Dishes and slides stand on this part while microscope objectives look up through it. It lies in a round seat 68.2 mm across and 0.5 mm deep, with a 0.1 mm corner radius, in a 304 stainless ring (17.3 millionths per kelvin) that supports it from 30 mm radius outward and is glued to it, with a 0.8 mm wide bare rest along the seat's wall and a glue bed 0.1 mm deeper inside that; its top must be flush with the ring's, and nothing within 27 mm of the centre may reach deeper than 0.6 mm below that top. The view is at least 22 mm across, a 35 mm dish moved 4 mm off centre must still cover it, and a 6 mm wide oil dropper must pass down through the part beside a centred slide 26 mm wide. A finger may press 50 N at the edge of the opening without leaving a bend. We need 1,500 a year, wiped with 70% ethanol and warmed to 37 °C without dishing.

Flush in a 0.5 mm seat means 0.5 mm sheet, since the glue lies in its own bed below the rest and doesn't lift the plate. Under the finger, bending near the support is about half the load per millimetre of width, so the stress is 6 x 25 / 0.5² = 600 MPa. Annealed stainless would dent. Hard-rolled 301 yields above 900 MPa, and at 16.9 millionths per kelvin it expands almost as the ring does.

I laser cut it, since 1,500 a year does not pay for a stamping die. Tumbling then rounds all edges to at least 0.1 mm, so that no burr cuts a glove or props the plate up on the corner of its seat. The 68.0 mm diameter leaves 0.2 mm of play for the cut edge.

The small dish caps the round opening at 35 - 8 = 27 mm; I take 25 mm. The dropper gets a notch on one side instead of a larger hole. The notch reaches 22 mm from the centre, past the slide's edge at 13 mm, and its 4 mm tip radius gives 8 mm of width. The flanks flare 12 degrees a side into the opening. Between tip and support, 8 mm of sheet remains. The corners where notch and opening meet are the weakest place, to be tested under the finger load.

The model, in FreeCAD:

```python
"""Centre plate. Lies on z = 0, brushed face upward, notch toward +x."""

import math

import FreeCAD as App
import Part
from FreeCAD import Vector

PLATE_D = 68.0
PLATE_T = 0.5           # hard-rolled sheet, so that a finger leaves no dent
APERTURE_D = 25.0       # a 35 mm dish or a 76 x 26 slide bridges it
NOTCH_REACH = 22.0      # centre to tip
NOTCH_R = 4.0
NOTCH_FLANK = 12.0      # degrees a side

plate = Part.makeCylinder(PLATE_D / 2, PLATE_T)

# keyhole: the notch's flanks run from its round tip into the aperture
flank = math.radians(NOTCH_FLANK)
tip_x = NOTCH_REACH - NOTCH_R + NOTCH_R * math.sin(flank)
tip_y = NOTCH_R * math.cos(flank)
inner_x = tip_x - APERTURE_D / 2 * math.cos(flank)
inner_y = tip_y + APERTURE_D / 2 * math.sin(flank)

tip = Part.Arc(Vector(tip_x, -tip_y, 0), Vector(NOTCH_REACH, 0, 0), Vector(tip_x, tip_y, 0))
left = Part.LineSegment(Vector(tip_x, tip_y, 0), Vector(inner_x, inner_y, 0))
base = Part.LineSegment(Vector(inner_x, inner_y, 0), Vector(inner_x, -inner_y, 0))
right = Part.LineSegment(Vector(inner_x, -inner_y, 0), Vector(tip_x, -tip_y, 0))
outline = Part.Wire([edge.toShape() for edge in (tip, left, base, right)])
notch = Part.Face(outline).extrude(Vector(0, 0, PLATE_T))

aperture = Part.makeCylinder(APERTURE_D / 2, PLATE_T)
plate = plate.cut(aperture).cut(notch).removeSplitter()

result = plate
Part.show(result)
```
